Fourteen magnets of a small outer-rotor motor need a carrier that also closes their magnetic circuit. Take the carrier's lower end as z 0. The magnets have an outer radius of 19.08 mm, stand from z 0.2 to 4.5 and are bonded in. A light-alloy cap rests on top at z 5.5 and reaches 2 mm down inside with a spigot of 38.24 mm diameter, whose end has a notch 1 mm deep for the top of each magnet; cap and carrier are pressed and bonded. The fixed base ends 0.4 mm below z 0. Nothing may stand out beyond the cap's 41 mm diameter. Each pole sends about 20 microweber through the carrier, half to either neighbour. Speed is 2,100 rpm, torque 0.065 N m. The outside is visible, in dry rooms. Quantity: 5,000 a year.

It has to carry flux, so it is steel; plain S235 is enough. Half a pole's flux, 10 microweber, passes through 1.3 x 5.5 mm of section at 1.4 T, below saturation. That settles the 1.3 mm wall.

The bore is 38.2 mm: 0.04 mm under the cap's spigot for the press, and 0.04 mm over the magnets for adhesive. A 0.3 mm chamfer at the top leads the spigot in. The outside is 40.8 mm, just inside the cap's edge.

I turn it from tube, since solid bar would end up mostly as chips. Steel in plain view needs protection, so the outside is painted gloss black with the bore masked, to keep the fits and the bond clean.

The part in build123d (millimetres):

```python
"""Rotor ring."""

from build123d import *

EDGE_BREAK = 0.2
LEAD_IN = 0.3
RING_D, RING_BORE, RING_H = 40.8, 38.2, 5.5


def chamfered(profile):
    """The corners (r, z) of a half section that is given as (diameter, z) or (diameter, z, chamfer)."""
    corners, points = [Vector(p[0] / 2, p[1]) for p in profile], []
    for k, (corner, given) in enumerate(zip(corners, profile)):
        beside = (corners[k - 1], corners[(k + 1) % len(corners)])
        points += [corner + (other - corner).normalized() * given[2] for other in beside] if len(given) > 2 else [corner]
    return [(p.X, p.Y) for p in points]


def half_section(profile):
    with BuildSketch(Plane.XZ) as section:
        with BuildLine():
            Polyline(*chamfered(profile), close=True)
        make_face()
    return section.sketch


with BuildPart() as ring:
    revolve(half_section([(RING_BORE, 0, EDGE_BREAK), (RING_D, 0, EDGE_BREAK), (RING_D, RING_H, EDGE_BREAK), (RING_BORE, RING_H, LEAD_IN)]), Axis.Z)

result = ring.part
```
